This short shaft passes the drive for a robot's last axis across its wrist, from a mitre gear at one end to a spur gear at the other. All bores on it are 12 mm. Counting from the mitre gear's inner face, that gear fills 0 to 16 mm, two ball bearings 16 to 24 and 67 to 75 mm, and the spur gear 75 to 89 mm. Another gear turns just inside 0, and a cover leaves 3 mm beyond the spur gear. It transmits 7 N·m steadily and 18 N·m at peak, in both directions, at up to 1,960 rpm, in oil. Each robot has two, so 80 are wanted a year.

Everything on the shaft has the same bore, and each gear stands against its bearing, so no shoulder is needed. The mitre gear's thrust goes straight into the bearing behind it. The shaft is therefore a plain bar, 89 mm long, ground to 12.01 mm, on which gears and bearings sit with a light press.

The drive reverses, so each gear also gets a 4 × 4 mm key, let in by 2.5 mm. That leaves a core of 9.5 mm, and 18 N·m twists it at 16 × 18,000 / (π × 9.5³) = 107 MPa. The mitre gear's key, 14 mm long, presses on its seat with 3 kN over 2.5 × 10 mm, or 120 MPa. Both suit 42CrMo4 without hardening, since no rollers run on the shaft itself.

The spur gear is only 14 mm wide, and ends with the shaft. A 14 mm keyseat there would run from 75 to 89 mm, so its round end would touch the end of the shaft, and the wall there would thin to nothing and could break off into the oil. This seat and its key are therefore 12 mm long, from 76 to 88 mm, which leaves 1 mm of wall, as at the other end; the key presses with 3,000 / (2.5 × 8) = 150 MPa, which the steel also bears.

It is sawn from bar, the keyseats are milled, and the outside is ground.

The model, in build123d:

```python
"""Cross shaft. z = 0 is the apex of the mitre gear, 13 mm before that gear's inner face; z rises toward the spur gear."""

import math
from functools import cache
from typing import NamedTuple
from build123d import *

UP, DOWN, NEAR, FAR, FRONT, REAR = (Vector(v) for v in ((0, 0, 1), (0, 0, -1), (0, -1, 0), (0, 1, 0), (1, 0, 0), (-1, 0, 0)))


class Gear(NamedTuple):
    """Spur teeth, 20 degrees, from z0 to z1."""
    module: float
    teeth: int
    z0: float
    z1: float
    quenched: bool = False

    @property
    def tip(self):
        return self.module * (self.teeth + 2)

    @property
    def thinned(self):
        return quenched_backlash if self.quenched else backlash


class Key(NamedTuple):
    """DIN 6885 parallel key, and how deep it lies in the shaft."""
    width: float
    height: float
    length: float
    sunk: float


light_press = 0.01
backlash, quenched_backlash = 0.05, 0.08  # off each tooth; the slow gears in the hand are case-hardened, and have room for the quench
small_key = Key(4, 4, 14, 2.5)
spur_key = small_key._replace(length=12)  # leaves 1 mm of wall at the shaft's end
cartridge_ys = (29, 88)
shaft_ds = {4: 40, 5: 25, 6: 12}
small_mitre = (2, 18, 13, 29, 22)
transfer_gear = Gear(2, 27, 2, 14, quenched=True)
cross_ys = (small_mitre[2], cartridge_ys[1] + transfer_gear.z1)
cross_key_ys = (cross_ys[0] + 8, cross_ys[1] - 7)


def revolved(points):
    """A solid about z from a closed outline of (radius, z)."""
    points = [p for p, before in zip(points, [points[-1], *points]) if math.dist(p, before) > 1e-6]
    return Solid.revolve(Face(Wire.make_polygon([(r, 0, z) for r, z in points])), 360, Axis.Z)


def rod(d, z0, z1, bore=0.0):
    return revolved([(bore / 2, z0), (d / 2, z0), (d / 2, z1), (bore / 2, z1)])


def key_place(key, d, z):
    """Where a key lies on the +x side of a shaft along z."""
    return Plane((d / 2 - key.sunk, 0, z), UP, FRONT).location


@cache
def make_key(key):
    with BuildPart() as part:
        with BuildSketch():
            SlotOverall(key.length, key.width)
        extrude(amount=key.height)
    return part.part


with BuildPart() as part:
    add(rod(shaft_ds[6] + light_press, *cross_ys))
    add([key_place(key, shaft_ds[6], z) * make_key(key) for key, z in zip((small_key, spur_key), cross_key_ys)], mode=Mode.SUBTRACT)

result = part.part
```
